Hold down the battery of a delivery robot, which stands in an opening of the deck and must not hop when the robot crosses a sill. Sizes are from the battery's middle and the deck's top.
- Battery: 148 mm across, 120 along, 6.5 kg. Its top is 92 mm above the deck.
- Its sockets stand 20 mm high, from 26 mm behind the middle.
- The deck has an M5 thread 91 mm to each side of the middle.
- A foam pad, 128 mm across and 4 mm thick when free, goes between battery and part.
- Upward jolt: 130 N.
- A braking resistor begins 104 mm to one side.
- The battery is changed from above, by one person.
- 120 a year.

Two threads beside the battery and a load on top call for a hat-shaped strap: over the battery, down both sides and out to a foot on each. It is laser-cut and folded from 1.9 mm 5052-H32 aluminium, which takes the 2 mm inside bends.

The legs stand 152 mm apart inside, so the battery has 2 mm on each side. The top's underside is 94.8 mm above the deck, which leaves 2.8 mm for the 4 mm pad. The squeezed foam takes up the battery's tolerance and keeps it from rattling.

A width of 30 mm clears the sockets by 11 mm. The pad spreads the jolt over 128 mm of the top's 154 mm span. Hinged at its ends, the top would see 130 × (154/4 − 128/8) = 2925 N mm over 18 mm³, or 162 MPa. The legs, folded in one piece with it, take off about 1400 N mm, which leaves some 85 MPa. 5052-H32 yields at 160 MPa or more. The feet end at 101 mm, short of the resistor. Two screws free the battery.

The part in CadQuery (millimetres):

```python
"""Battery strap, as it lies in the robot: z = 0 is the floor and +y the rear.
The battery's middle lies at x = 0, y = 117, and the deck's top at z = 135.94."""

import cadquery as cq

WALL = 3  # of the robot's plastic skirt, whose rim is screwed up against the pan under the battery
SKIRT_Z = 30
DECK_T = 7.94
PLATE = 3.04
TRAY_T = 1.9
PAN_Z = SKIRT_Z + WALL
PAN_TOP = PAN_Z + PLATE
DECK_Z = 128  # the casters' height
DECK_TOP = DECK_Z + DECK_T
BATTERY_Y = 117
BATTERY = (148, 120, 190)
BATTERY_Z = PAN_TOP + TRAY_T
BATTERY_TOP = BATTERY_Z + BATTERY[2]
STRAP_Z, STRAP_W = BATTERY_TOP + 2.8, 30  # over a pad of 4 mm foam
SIDES = (1, -1)
CLEAR = {3: 3.4, 4: 4.5, 5: 5.5, 6: 6.6, 8: 9}


def hat(half, toe, foot_z, top_z, thickness, radius, y, width):
    """A hat-shaped bracket: half its inner width, and the undersides of feet and top."""
    outer = half + thickness
    under = [(toe, foot_z), (half, foot_z), (half, top_z)]
    over = [(outer, top_z + thickness), (outer, foot_z + thickness), (toe, foot_z + thickness)]
    side = over + under
    body = (
        cq.Workplane("XZ", origin=(0, y, 0))
        .polyline(side + [(-u, v) for u, v in side[::-1]])
        .close()
        .extrude(width / 2, both=True)
    )
    bends = [
        (half, top_z, radius),
        (outer, top_z + thickness, radius + thickness),
        (outer, foot_z + thickness, radius),
        (half, foot_z, radius + thickness),
    ]
    for u, v, r in bends:
        for i in SIDES:
            body = body.edges(cq.selectors.NearestToPointSelector((i * u, y, v))).fillet(r)
    return body


STRAP_SCREWS = [(i * (BATTERY[0] + 34) / 2, 0) for i in SIDES]

strap = (
    hat(BATTERY[0] / 2 + 2, BATTERY[0] / 2 + 27, DECK_TOP, STRAP_Z, TRAY_T, 2, BATTERY_Y, STRAP_W)
    .copyWorkplane(cq.Workplane("XY", origin=(0, BATTERY_Y, DECK_TOP + TRAY_T)))
    .pushPoints(STRAP_SCREWS)
    .hole(CLEAR[5])
)

result = strap
```
